- Closes the top of a robot's pedestal and carries the robot. Its upper face is the datum, z = 0.
- Below: a steel tube, 914 outside, 12 wall, to which it is welded.
- Above: the robot's cast base. Its foot reaches a radius of 463 and is open inside a circle of 680.
- Eight M24 bolts at (±420, ±60) and (±60, ±420) from the axis; they reach 36 below z = 0.
- Load: 27 kN m of overturning moment at worst, from any side.
- The base needs a flat seat, although welding pulls the plate out of shape.
- Dry, dusty hall.
- 100 a year.

The seat must be flat after welding, so the plate is plasma-cut from 50 mm S355, welded to the tube, and only then milled. Only the ring under the robot's foot is faced, down to 47. Inside a circle of 640 the raw surface stays 3 higher, and lies within the base's opening of 680 with 20 to spare all round.

The worst bolt pulls 4 × 27 / (8 × 0.849) = 16 kN, or 45 MPa in an M24. The threads go right through, and the bolts' 36 mm end inside the 47.

At 940 across, the plate stands 13 beyond the tube, which leaves a ledge for the weld, and 7 beyond the robot's foot. The upper rim has a 1 mm chamfer. There is a 300 hole in the middle, and six 8 mm holes lie in the raw island.

CAD program (CadQuery, mm):

```python
"""Top plate."""

import cadquery as cq

TOOLING = 8  # diameter of the six holes in the raw island
EDGE_ROUGH, EDGE_BY_HAND = 1, 0.3  # the chamfer on what a hand meets: milled on a cast or plasma-cut rim, and filed
TOP_D, TOP_T, TOP_RAW, TOP_HOLE, TOP_ISLAND = 940, 47, 50, 300, 640  # faced after welding, all but the island inside the robot's base
BASE_BOLTS = (420, 60)

x, y = BASE_BOLTS
TOP_BOLTS = [(i * x, j * y) for i in (1, -1) for j in (1, -1)] + [(i * y, j * x) for i in (1, -1) for j in (1, -1)]

plate = (
    cq.Workplane("XY", origin=(0, 0, -TOP_T))
    .circle(TOP_D / 2)
    .extrude(TOP_T)
    .faces(">Z")
    .edges()
    .chamfer(EDGE_ROUGH)
    .faces("<Z")
    .edges()
    .chamfer(EDGE_BY_HAND)
)

# the raw island
plate = (
    plate.faces(">Z")
    .workplane()
    .circle(TOP_ISLAND / 2)
    .extrude(TOP_RAW - TOP_T)
    .faces(">Z")
    .edges()
    .chamfer(1)
)

# the bore, the tooling holes and the M24 threads
plate = (
    plate.faces(">Z")
    .workplane()
    .hole(TOP_HOLE)
    .polarArray(480 / 2, 0, 360, 6)
    .hole(TOOLING)
    .pushPoints(TOP_BOLTS)
    .hole(24)
)

result = plate
```
